The deck of an 8-inch quadcopter carries the battery and action camera. We build 400 a year. Datum: middle of the flight boards, x across, y aft.

It rests on 5 mm posts with M3 threads at (±19.5, -90.5), (±19.5, -50), (±18, 72) and (±18, 148). Two upright plates, 2 mm thick, push 4 mm tabs up through it at x ±14, y -87.5 and -73. The camera mount bolts on with M2 at (±9.3, -87) and (±9.3, -63).

A 900 g battery is centred at y 42 under two 20 mm straps, and presses with 44 N at full throttle. Its lead comes up from below, behind the battery's middle. Propeller discs of 102 mm radius turn about (±130, -68) and (±130, 152); stay 5 mm clear of them in plan. Keep it light.

The battery sits between post rows 122 mm apart, so bending there sets the thickness. As a point load, 44 N gives 952 N·mm at the ends of the strap slots. With 33 mm of width left and 2 mm of thickness, that is 43 MPa. Phenolic laminate takes roughly 100 MPa and routs cleanly from sheet. On those two rows alone it would sag about 6 mm; it runs on over the outer rows, which reduces that.

The strap slots are 44 mm long and 3.9 mm wide, one on each side of the middle, so two 20 mm straps fit side by side.

The outline is about 41 mm wide and swells to 46.6 mm at the front posts, to keep material outside their holes. That passes the propeller discs by 6 mm. Slots of 4.1 x 2.1 mm with small corner reliefs take the square tabs.

The chevrons and windows save weight, and the two between y 83.5 and 114, 14 and 13 mm wide, pass the battery lead. Inside corners of the outline and the windows are 1.2 mm or more, for the cutter.

CAD program (CadQuery, mm):

```python
"""Top plate."""

import cadquery as cq

M2_HOLE = 2.2
M3_HOLE = 3.2
CORNER = 1.2  # smallest inside radius of a routed outline
TOP_T = 2
CHEEK_T = 2
NOSE_Y, TAIL_Y = -94.5, 152
NOSE_POST, FRONT_POST, MID_POST, TAIL_POST = (19.5, -90.5), (19.5, -50), (18, 72), (18, 148)
TOP_OUTLINE = [(0, NOSE_Y), (21, NOSE_Y, 2), (23.3, -92, 2), (23.3, -85.5, 1), (20.8, -82.5, 2), (20.8, -56.5, 2), (23.3, -53.5, 1),
               (23.3, -47.5, 1), (20.8, -44.5, 2), (20.3, 65, 2), (22, 68, 1), (22, 74.5, 1), (19.5, 77.5, 2), (19.5, 117, 2),
               (21.5, 120, 1), (21.5, TAIL_Y, 3), (12, TAIL_Y, 2), (8, 146, 3), (0, 139.5, 5)]
CHEVRON_Y, CHEVRON_PITCH, CHEVRON_COUNT = -53, 11, 3
CHEVRON_X, CHEVRON_W, CHEVRON_SWEEP = 6.5, 4.4, 3
TOP_FRONT_HEX = [(0, -19.7, CORNER), (6.5, -16.7, CORNER), (6.5, -13, CORNER), (0, -9.7, CORNER)]
TOP_REAR_HEX = [(0, 101.5, CORNER), (6.5, 105, CORNER), (6.5, 110.5, CORNER), (0, 114, CORNER)]
LEAD_HOLE_Y, LEAD_HOLE_D = 124.5, 7
COVERED_WINDOWS = [[(0, -83), (7, -83, 2), (7, -67, 2), (0, -67)], [(0, 68), (9, 68, 2), (9, 79, 2), (0, 79)]]  # one under the camera mount, one under the battery's foam pad
TIE_SLOT, TIE_SLOT_L, TIE_SLOT_ANGLE = (10.7, 144), 4.4, 35
REAR_CHEVRON = [(0, 83.5, CORNER), (7, 88, CORNER), (7, 98, CORNER), (0, 93.5, CORNER)]
STRAP_SLOT = [(9.7, -6, CORNER), (9.7, 38, CORNER), (5.8, 40.5, CORNER), (5.8, -3.5, CORNER)]  # for 20 mm straps
STEP_SLOT = [(10.2, 47, CORNER), (10.2, 53, CORNER), (7.6, 55.5, CORNER), (7.6, 63.5, CORNER), (4.2, 64.5, CORNER), (4.2, 50.5, CORNER)]
CAGE_X = 13
TAB_Y = (-87.5, -73)
TAB_L = 4
TAB_PLAY, TAB_RELIEF = 0.1, 0.55  # each slot is this much longer and wider than its tab, with a round relief at each corner
CLEVIS_Y = -75
CLEVIS_SCREWS = (18.6, 24)


def outline(corners):
    """A plate through corners (x, y) or (x, y, radius)."""
    shape = cq.Workplane("XY").polyline([c[:2] for c in corners]).close().extrude(TOP_T)
    for x, y, radius in (c for c in corners if len(c) == 3):
        shape = shape.edges(cq.selectors.NearestToPointSelector((x, y, TOP_T / 2))).fillet(radius)
    return shape


def flipped(corners):
    """The same corners on the other side of the centre line x = 0."""
    return [(-c[0], *c[1:]) for c in corners]


def symmetric(half):
    """The whole outline from its right half; a plain point on the centre line is no corner."""
    half = [c for c in half if c[0] or len(c) == 3]
    return half + flipped([c for c in half if c[0]])[::-1]


def both_sides(*points):
    return [(side * x, y) for x, y in points for side in (1, -1)]


POSTS = both_sides(NOSE_POST, FRONT_POST, MID_POST, TAIL_POST)
TAB_SLOTS = both_sides(*[(CAGE_X + CHEEK_T / 2, y) for y in TAB_Y])
DECK_OPENINGS = [symmetric(REAR_CHEVRON), STRAP_SLOT, flipped(STRAP_SLOT), STEP_SLOT, flipped(STEP_SLOT)]
CLEVIS_HOLES = both_sides(*[(CLEVIS_SCREWS[0] / 2, CLEVIS_Y + end * CLEVIS_SCREWS[1] / 2) for end in (-1, 1)])


def tab_slot():
    """Slot for a tab of the camera plates, relieved for its square corners."""
    x, y, r = (CHEEK_T + TAB_PLAY) / 2, (TAB_L + TAB_PLAY) / 2, TAB_RELIEF
    return (
        cq.Workplane("XY")
        .moveTo(-x, y)
        .lineTo(x, y)
        .threePointArc((x + r, y - r), (x, y - 2 * r))
        .lineTo(x, -y + 2 * r)
        .threePointArc((x + r, -y + r), (x, -y))
        .lineTo(-x, -y)
        .threePointArc((-x - r, -y + r), (-x, -y + 2 * r))
        .lineTo(-x, y - 2 * r)
        .threePointArc((-x - r, y - r), (-x, y))
        .close()
        .extrude(TOP_T)
    )


chevrons = [[(0, y, CORNER), (CHEVRON_X, y + CHEVRON_SWEEP, CORNER), (CHEVRON_X, y + CHEVRON_SWEEP + CHEVRON_W, CORNER), (0, y + CHEVRON_W, CORNER)]
            for y in (CHEVRON_Y + k * CHEVRON_PITCH for k in range(CHEVRON_COUNT))]
plate = outline(symmetric(TOP_OUTLINE))
windows = map(symmetric, (*chevrons, TOP_FRONT_HEX, TOP_REAR_HEX, *COVERED_WINDOWS))
for opening in (*windows, *DECK_OPENINGS):
    plate = plate.cut(outline(opening))
for x, y in TAB_SLOTS:
    plate = plate.cut(tab_slot().translate((x, y, 0)))
for side in (1, -1):
    tie_slot = (
        cq.Workplane("XY")
        .center(side * TIE_SLOT[0], TIE_SLOT[1])
        .slot2D(TIE_SLOT_L, M2_HOLE, 90 - side * TIE_SLOT_ANGLE)
        .extrude(TOP_T)
    )
    plate = plate.cut(tie_slot)
plate = (
    plate.faces(">Z").workplane(origin=(0, 0, TOP_T))
    .pushPoints(POSTS).hole(M3_HOLE)
    .pushPoints(CLEVIS_HOLES).hole(M2_HOLE)
    .pushPoints([(0, LEAD_HOLE_Y)]).hole(LEAD_HOLE_D)
)

result = plate
```
